Each finger of a robot's gripper is a pair of 8 mm aluminium plates, 72 mm apart, that turn together on a shaft. A tip joins them at the front; this part joins them near the shaft, at a point 72 mm forward and 18 mm to the side of its axis, where each plate has a 6.6 mm hole for an M6 × 20 button screw. The finger presses with up to 590 N, and with the hand rolled it carries 30 kg sideways, which tries to fold the two plates over. As the finger swings, the gripper's case comes within 20 mm of the part's axis. Two fingers a machine make 80 parts a year, used outdoors.

Sideways load would push the pair of plates into a leaning parallelogram. A stiff bar with square ends, pulled tight against both plates, resists that.

The bar is 16 mm round 6061, cut and faced to 72 mm, the plates' distance. Its flat ends give each plate a seat well outside the 6.6 mm hole, and its 8 mm radius leaves 12 mm to the case at the closest point. Aluminium keeps weight off the end of the arm and is anodised against weather.

Each end has an M6 thread 15 mm deep. An M6 × 20 screw leaves 12 mm for it after the plate, twice its diameter, which is ample in aluminium. The ends are chamfered by 1 mm. Round bar needs nothing but facing, drilling and tapping, and it has no right way round when the finger is put together.

CAD program (CadQuery, mm):

```python
"""Finger spacer."""

import cadquery as cq

PITCH = {3: 0.5, 4: 0.7, 5: 0.8, 6: 1, 8: 1.25, 10: 1.5, 12: 1.75}
FINGER_IN = 36


def tap(body, face, m, depth):
    """Blind tapped holes: the thread, and the tap drill's run-on."""
    body = body.faces(face).workplane(origin=(0, 0, 0)).hole(m, depth)
    return (
        body.faces(face)
        .workplane(origin=(0, 0, 0))
        .hole(round(m - PITCH[m], 1), depth + 2 * PITCH[m])
    )


def plain_pin(d, half):
    return cq.Workplane("XY").circle(d / 2).extrude(half, both=True).edges("%CIRCLE").chamfer(1)


spacer = plain_pin(16, FINGER_IN)
for face in ("<Z", ">Z"):
    spacer = tap(spacer, face, 6, 15)

result = spacer
```
